Two identical connectors are needed in each bracelet, 20,000 a year. One joins the last link of a fine chain to a flat tag; the other joins the tag to the clasp.

The chain link's opening is 0.7 mm wide and 1.1 mm long. The tag is 0.5 mm thick, with a 1.0 mm hole that leaves 0.5 mm of metal to its edge. The clasp's tail is about 1.5 mm wide, with a cross hole of 1.1 mm that is straight for 0.9 mm and opens to 1.4 mm at both mouths; 0.5 mm of metal lies behind it.

Everything must swing freely. The band may be pulled with 15 N, and the connector must not come open. It is worn wet and on the skin: silver in colour, no lead, no nickel.

A round ring of hard-drawn brass C260 wire, silver plated, does both jobs. It is bent from seam to seam with square ends that meet, hung in, closed and laser welded, because a butted ring creeps open.

The chain link's 0.7 mm opening limits the wire; 0.5 mm leaves 0.2 mm of play. The ring is 3.0 mm outside and 2.0 mm inside. In the clasp's hole the curved wire sweeps 1.5 − √(1.0² − 0.45²) = 0.61 mm over the 0.9 mm straight part, inside the 1.1 mm hole, and the wider mouths clear the rest.

The weak spot is bending. At 15 N the moment is 0.318 × 15 × 1.25 = 6 N mm, nominally 490 MPa, so the ring will probably go slightly oval. The weld should keep it closed, which a pull test must confirm. Thicker wire would crowd the chain link.

The model, in CadQuery:

```python
"""Jump ring."""

import cadquery as cq

RING_WIRE, RING_D = 0.5, 3.0

result = (
    cq.Workplane("XZ")
    .center((RING_D - RING_WIRE) / 2, 0)
    .circle(RING_WIRE / 2)
    .revolve(
        360,
        (-(RING_D - RING_WIRE) / 2, 0, 0),
        (-(RING_D - RING_WIRE) / 2, 1, 0),
    )
)
```
